A small driving gear for a rotary table, fitted into the end of a steel shaft. Heights are from the shaft's end face.

- Wheel: 160 teeth, normal module 0.7, pressure angle 20°, helix 20° right-hand, profile shift −0.4, from 1 to 13 mm. Axes 65.55 mm apart.
- Ratio 10:1, with 0.02 mm of backlash shared between both gears.
- Shaft: 20 mm outside, with a 10.5 mm H6 bore, 27 mm deep. A 3 mm pin crosses it 20.5 mm down. The shaft's bearing lies just below its end, so the teeth should start there at once.
- Room above the shaft: 18 mm across and 15 mm high.
- Torque 4.8 N m, reversing, at up to 2,000 rpm in grease. Each tooth meets ten times the load cycles of the wheel's.
- 800 a year.

The ratio fixes 16 teeth, and their many load cycles ask for hard flanks over a tough core. I hob them in 16MnCr5 and give them a thin case. The +0.4 shift thickens the roots and matches the wheel.

The teeth must start right at the shaft's end, which leaves no neck for the hob to run into. So the shank is slightly smaller than the tooth roots, 10.52 against 10.73 mm, and the hob runs out over it. After hardening, the shank is ground true to the teeth.

It is 25 mm long and pressed in. At the loosest, about 0.007 mm tight, the joint has some 50 MPa of pressure and holds about 20 N m at a friction of 0.1, against 4.8 needed. The cross pin is a second hold.

The teeth are 14 mm wide and cover the wheel by 1 mm at each end, so small errors in height don't shorten the contact.

The part in FreeCAD (millimetres):

```python
"""Pinion."""

import math
import FreeCAD as App
import Part
from FreeCAD import Vector

EDGE = 0.5  # edge break and lead-in
MODULE, PRESSURE_ANGLE, HELIX = 0.7, 20, 20
PINION_TEETH = 16
SHIFT = 0.4
THINNING = 0.01  # off each tooth: 0.02 of backlash is 1.2 arcmin at the table, of the 2 arcmin of lost motion allowed
PINION_FACE = 14
MODULE_ACROSS = MODULE / math.cos(math.radians(HELIX))
SHANK_D = 10.5
SHANK_L = 25
SHANK_TIGHT = 0.02
CROSS_PIN_D = 3
CROSS_PIN_DROP = 20.5
SHAFT_COLLAR_D = 25


def helical_teeth(teeth, shift, hand, z, width, first):
    """A toothed cylinder from z up; halfway up, a tooth's middle lies at the angle first."""
    pitch_r = MODULE_ACROSS * teeth / 2
    alpha = math.atan(math.tan(math.radians(PRESSURE_ANGLE)) / math.cos(math.radians(HELIX)))
    base_r, root_r, tip_r = pitch_r * math.cos(alpha), pitch_r - MODULE * (1.25 - shift), pitch_r + MODULE * (1 + shift)
    thickness = MODULE_ACROSS * (math.pi / 2 + 2 * shift * math.tan(math.radians(PRESSURE_ANGLE))) - THINNING
    twist = hand * width * math.tan(math.radians(HELIX)) / pitch_r

    def point(r, tooth, side):
        lean = math.acos(min(base_r / r, 1))
        half = thickness / 2 / pitch_r + math.tan(alpha) - alpha - math.tan(lean) + lean
        angle = math.radians(first) - twist / 2 + 2 * math.pi * tooth / teeth + side * half
        return Vector(r * math.cos(angle), r * math.sin(angle), z)

    def spline(points):
        curve = Part.BSplineCurve()
        curve.interpolate(points)
        return curve.toShape()

    radii = [root_r + (tip_r - root_r) * k / 5 for k in range(6)]
    edges = []
    for tooth in range(teeth):
        rising, falling = ([point(r, tooth, side) for r in radii] for side in (-1, 1))
        edges += [spline(rising), Part.makeLine(rising[-1], falling[-1]), spline(falling[::-1]), Part.makeLine(falling[0], point(root_r, tooth + 1, -1))]
    helix = Part.makeHelix(2 * math.pi * width / abs(twist), width, pitch_r, 0, twist < 0)
    helix.translate(Vector(0, 0, z))
    return Part.Wire(helix.Edges).makePipeShell([Part.Wire(edges)], True, True)


def cross_hole(z):
    return Part.makeCylinder(CROSS_PIN_D / 2, SHAFT_COLLAR_D, Vector(0, -SHAFT_COLLAR_D / 2, z), Vector(0, 1, 0))


pinion = Part.makeCylinder((SHANK_D + SHANK_TIGHT) / 2, SHANK_L, Vector(0, 0, -SHANK_L))
pinion = pinion.makeChamfer(EDGE, [e for e in pinion.Edges if abs(e.CenterOfMass.z + SHANK_L) < 1e-4])
pinion = pinion.fuse(helical_teeth(PINION_TEETH, SHIFT, -1, 0, PINION_FACE, 180))
pinion = pinion.cut(cross_hole(-CROSS_PIN_DROP))

result = pinion
Part.show(result)
```
